Setting the dose on a bottle-top dispenser means moving this stop up to 45.9 mm along the handle's sleeve and clamping it there with a knob. It runs between a 22.4 mm guard tube and the sleeve's bore, 26.5 mm at the knob's level; from that level, the sleeve's foot ring is 8.7 mm down, a fixed stop of 22 to 26 mm diameter is 57.1 mm up and must be struck after 51.1 mm of lift, and the dose is read at the knob's level through a window 135° round. The knob, threaded M6x1 from 5.5 to 17 mm deep, acts through a 6.3 mm slot in the 1.5 mm wall onto a 1.6 mm toothed pointer that mustn't turn; 150 N mm of finger torque clamps with about 67 N, which has to last through autoclaving at 121 °C against 30 N yanks, on 20,000 a year.

The clamp has to survive the autoclave, so the slider is moulded in PPS with 40% glass, which creeps little. The stud and its thread are part of the moulding.

A full ring, 8.5 mm high, keeps the slider square on the guard, and its level top edge is the mark read in the window. On the stud's side only, a lug rises 6 mm further and strikes the fixed stop. The ring is 1.9 mm thick at the stud, where the clamp pulls, and 1.1 mm opposite.

The 6 mm stud is cored to about 2 mm, which gives it walls near the ring's thickness. At the thread's root some 14 mm² remains, so 67 N makes about 5 MPa. The stud reaches 16 mm past the pointer, 1 mm short of the bottom of the knob's hole, so the knob always tightens on the pointer.

A 2.4 mm key under the stud stops the pointer turning. It ends 0.4 mm inside the pointer's outer face, out of the knob's way.

The part in CadQuery (millimetres):

```python
"""Slider. Origin on the sleeve's axis, level with the stud. The lug meets the stop ring."""

import cadquery as cq
from math import radians, tan

DRAFT = tan(radians(0.5))  # least draft, mm per mm
GUARD_D = 22.4
BASE_Z = 173
BASE_T = 1.3
SLEEVE_Z = BASE_Z + BASE_T
SLEEVE_D = 29.4
SLEEVE_WALL = 1.5
STUD_Z = 183
STUD_D = 6
STUD_L = 19.1
LUG_H = 6
SLIDER_PLAY = 0.2
POINTER_T = 1.6
KEY_W = 2.4
KEY_DROP = 4.6
OVERTRAVEL = 0.2
SLEEVE_R = SLEEVE_D / 2 + (STUD_Z - SLEEVE_Z) * DRAFT  # at the stud
STUD_X = SLEEVE_R - SLEEVE_WALL

lean = 1.4 * DRAFT
drop, r, bore_r = STUD_Z - SLEEVE_Z - OVERTRAVEL, STUD_X - SLIDER_PLAY, GUARD_D / 2 + 2 * SLIDER_PLAY

body = (
    cq.Workplane("XZ", origin=(SLIDER_PLAY, 0, 0))
    .polyline([(0, -drop), (r - drop * lean, -drop), (r, 0), (r - LUG_H * lean, LUG_H), (0, LUG_H)])
    .close()
    .revolve(360, (0, 0), (0, 1))
)
bore = (
    cq.Workplane("XZ", origin=(-SLIDER_PLAY, 0, 0))
    .polyline([(0, -drop), (bore_r + drop * lean, -drop), (bore_r, 0), (bore_r + LUG_H * lean, LUG_H), (0, LUG_H)])
    .close()
    .revolve(360, (0, 0), (0, 1))
)
lug_cut = (
    cq.Workplane("XZ")
    .polyline([(-r - 1, 0), (r - 5, 0), (r - 4, LUG_H), (-r - 1, LUG_H)])
    .close()
    .extrude(r + 1, both=True)
)
stud = cq.Workplane("YZ", origin=(STUD_X - 1, 0, 0)).circle(STUD_D / 2).extrude(STUD_L + 1)
# key for the pointer
key = (
    cq.Workplane("YZ", origin=(STUD_X - 1, 0, -KEY_DROP / 2))
    .rect(KEY_W, KEY_DROP)
    .extrude(SLEEVE_WALL + POINTER_T + 0.6)
)
stud_hole = (
    cq.Workplane("XZ", origin=(STUD_X, 0, 0))
    .polyline([(0.5, 0), (0.5, 0.9), (STUD_L, 1.1), (STUD_L, 0)])
    .close()
    .revolve(360, (0, 0), (1, 0))
)

result = body.cut(bore).cut(lug_cut).union(stud).union(key).cut(stud_hole)
```
